- Holds a driven wheel under a robot's leg, with the motor on the left. Four a year.
- Datum: centre of the leg's end face; x away from the robot, y left, z up.
- Leg: 12 mm bore, a 3.6 mm hole 3 mm deep at x = −11, and four M3 screws on a 20 mm square that reach 4 mm below the face. The mount must fit one way only.
- Wheel: 78 × 28 mm, centred on y = 0, axle at x = 8, z = −60.
- Motor: output face at y = 19.5, 20 mm wide, reaching 24 mm above the axle and 10 below. Four M2 threads lie 10 and 20 mm above the axle, 7 mm to either side. A 9 mm hub turns on its shaft.
- Load at the ground: 14 N up, with 14 N sideways or lengthwise.
- Soil dust, knocks.

Between tyre and motor there are 5.5 mm. A 4 mm web takes most of it and leaves 1.5 mm to the tyre. The M2 heads are sunk 2 mm into the web, clear of the wheel, and the hub turns in an 11 mm hole.

The web hangs from a 6 mm top plate. A sideways push of 14 N acts 81 mm below the inner gusset. With the outer buttress the section there is 23 × 6.7 mm, and with the wheel's offset load it sees about 8 MPa. Lower down, the web and the rim round the motor form a channel that sees about 11 MPa. PA12 bears both easily, and printing makes web, gusset and buttress in one piece.

A rim 6 mm deep surrounds the motor's case, so the screws do not carry the drive torque alone.

On top, an 11.7 mm spigot centres the mount and a 3 mm peg behind it sets the direction. The M3 screws go into heat-set inserts in 4 mm holes.

The part in FreeCAD (millimetres):

```python
"""Left wheel mount."""

import FreeCAD as App
import Part
from FreeCAD import Vector

SERVO_NOSE = 10
SERVO_W = 20
SMALL_TAIL = 24
SMALL_HOLES = [(x, y) for x in (-10, -20) for y in (-7, 7)]  # M2
POCKET_PLAY = 0.15
HUB_D = 9
M2_HOLE = 2.4
M2_HEAD_HOLE = 4.6
LEAD_IN = 0.4
PEG_D = 3
PEG_X = 11
FOOT_SQUARE = 20
SPIGOT_D = 12
SPIGOT_H = 2
INSERT_M3 = (4, 4)
AXLE_DROP, AXLE_OUT = 60, 8
MOUNT_SIZE, MOUNT_T, MOUNT_IN, MOUNT_WEB, CRADLE_WALL, CRADLE_H, GUSSET = 34, 6, 15.5, 4, 2.5, 6, 12

X, Y, Z = Vector(1, 0, 0), Vector(0, 1, 0), Vector(0, 0, 1)


def square(side):
    return [(x * side / 2, y * side / 2) for x, y in ((1, 1), (-1, 1), (-1, -1), (1, -1))]


def rounded_box(length, width, height, corner, radius, axis):
    """A box with its four edges along the axis rounded."""
    box = Part.makeBox(length, width, height, corner)
    edges = [e for e in box.Edges if abs(e.tangentAt(e.FirstParameter).dot(axis)) > 0.9]
    return box.makeFillet(radius, edges)


def spigot():
    r = SPIGOT_D / 2 - POCKET_PLAY
    body = Part.makeCylinder(r, SPIGOT_H - LEAD_IN)
    tip = Part.makeCone(r, r - LEAD_IN, LEAD_IN, Vector(0, 0, SPIGOT_H - LEAD_IN))
    return body.fuse(tip)


def servo_block(y, depth, margin=0, corner=1.5):
    """The servo's outline around the axle, from y to y + depth."""
    low = Vector(AXLE_OUT - SERVO_W / 2 - margin, y, -AXLE_DROP - SERVO_NOSE - margin)
    return rounded_box(SERVO_W + 2 * margin, depth, SERVO_NOSE + SMALL_TAIL + 2 * margin, low, corner, Y)


def make_right_wheel_mount():
    out, half = MOUNT_IN + MOUNT_WEB, SERVO_W / 2 + CRADLE_WALL
    plate = rounded_box(MOUNT_SIZE / 2 + AXLE_OUT + half, MOUNT_SIZE / 2 + out, MOUNT_T,
                        Vector(-MOUNT_SIZE / 2, -out, -MOUNT_T), 1, Z)
    peg = Part.makeCylinder(PEG_D / 2, SPIGOT_H, Vector(-PEG_X, 0, 0))

    # web, with a buttress outside and a gusset inside
    tail = SMALL_TAIL - AXLE_DROP
    profile = [(-out, 1 - MOUNT_T), (-out - CRADLE_H, tail + CRADLE_WALL), (-out - CRADLE_H, tail), (-out, tail), (-out, -AXLE_DROP),
               (-MOUNT_IN, -AXLE_DROP), (-MOUNT_IN, -MOUNT_T - GUSSET), (GUSSET, 1 - MOUNT_T)]
    points = [Vector(AXLE_OUT - half + 1, y, z) for y, z in profile]
    web = Part.Face(Part.makePolygon(points + points[:1])).extrude(X * (2 * (half - 1)))

    cradle = servo_block(-out - CRADLE_H, MOUNT_WEB + CRADLE_H, CRADLE_WALL, 4)
    mount = plate.multiFuse([spigot(), peg, web, cradle]).removeSplitter()

    mount = mount.cut(servo_block(-out - CRADLE_H, CRADLE_H, POCKET_PLAY))

    holes = [Part.makeCylinder(HUB_D / 2 + 1, MOUNT_WEB, Vector(AXLE_OUT, -MOUNT_IN, -AXLE_DROP), -Y)]
    for x, y in SMALL_HOLES:
        place = Vector(AXLE_OUT - y, -MOUNT_IN, -AXLE_DROP - x)
        holes.append(Part.makeCylinder(M2_HOLE / 2, MOUNT_WEB, place, -Y))
        holes.append(Part.makeCylinder(M2_HEAD_HOLE / 2, MOUNT_WEB / 2, place, -Y))
    for x, y in square(FOOT_SQUARE):
        holes.append(Part.makeCylinder(INSERT_M3[0] / 2, INSERT_M3[1] + 1, Vector(x, y, 0), -Z))
    for hole in holes:
        mount = mount.cut(hole)
    return mount.removeSplitter()


result = make_right_wheel_mount().mirror(Vector(0, 0, 0), Y)
Part.show(result)
```
